Under each jaw of a gripper, a small steel block trips a position switch. Two M2 screws set the block along the jaw; one pulls it and the other pushes it. They need an anchor in the jaw.

- The jaw has a cross pocket with round ends, 15 mm long, 5 mm wide and 5.5 mm deep, open below. The block's own slot, 11 mm wide, crosses its middle.
- The fixed floor under the jaw lies 5.7 mm from the pocket's roof. The jaw slides over it, 5 mm each way.
- The screws run along the jaw, 2.6 mm either side of its centre line and 2.7 mm below the roof.
- Customers reset the screws several times in the gripper's life, and the setting must not drift.
- Oil mist, 5 to 60 °C.
- 2,000 a year.

The pocket's two ends already hold the anchor along and across the jaw, and the floor shuts it in from below. So it needs no fastening of its own: a loose key, 14.8 × 4.8 × 5.4 mm, has 0.1 mm of play all round and 0.3 mm in height. Its round ends match the milled pocket.

One screw pulls and the other pushes, so their forces cancel along the jaw. But they act 5.2 mm apart and twist the nut, which takes up its play along the jaw and keeps the setting from drifting. Each end of the pocket then bears about half of one screw's force. With 200 N in each screw, that bends the nut at its holes with under 30 MPa, so glass-filled PA6 is enough. At 2,000 a year a small mould pays, parted across the two holes.

M2 threads cut in plastic would wear with each resetting. Two 3 mm holes run right through for brass inserts, which take the threads. They stand 5.2 mm apart, which leaves 2.2 mm of plastic between them. The nut is symmetrical top to bottom, so it can't be put in upside down.

The model, in build123d:

```python
"""Cam nut. X runs along the jaw and Y across it. The origin is the nut's middle, 2.7 mm below its top, on the level of the screws."""

from build123d import *

CAM_H = 5.4
CAM_SCREW_Y = 2.6
NUT_L = 5
NUT_W = 15
NUT_PLAY = 0.1
INSERT_D = 3
DOWN = (Align.CENTER, Align.CENTER, Align.MAX)
ALONG_X = Rot(0, 90, 0)


def bored(d, depth, lead=0.0):
    Cylinder(d / 2, depth, align=DOWN, mode=Mode.SUBTRACT)
    if lead:
        Cone(d / 2, d / 2 + lead, lead, align=DOWN, mode=Mode.SUBTRACT)


with BuildPart() as nut:
    with BuildSketch():
        SlotOverall(NUT_W - 2 * NUT_PLAY, NUT_L - 2 * NUT_PLAY, rotation=90)
    extrude(amount=CAM_H / 2, both=True)
    with Locations(*[Pos(NUT_L, y, 0) * ALONG_X for y in (CAM_SCREW_Y, -CAM_SCREW_Y)]):
        bored(INSERT_D, 2 * NUT_L)

result = nut.part
```
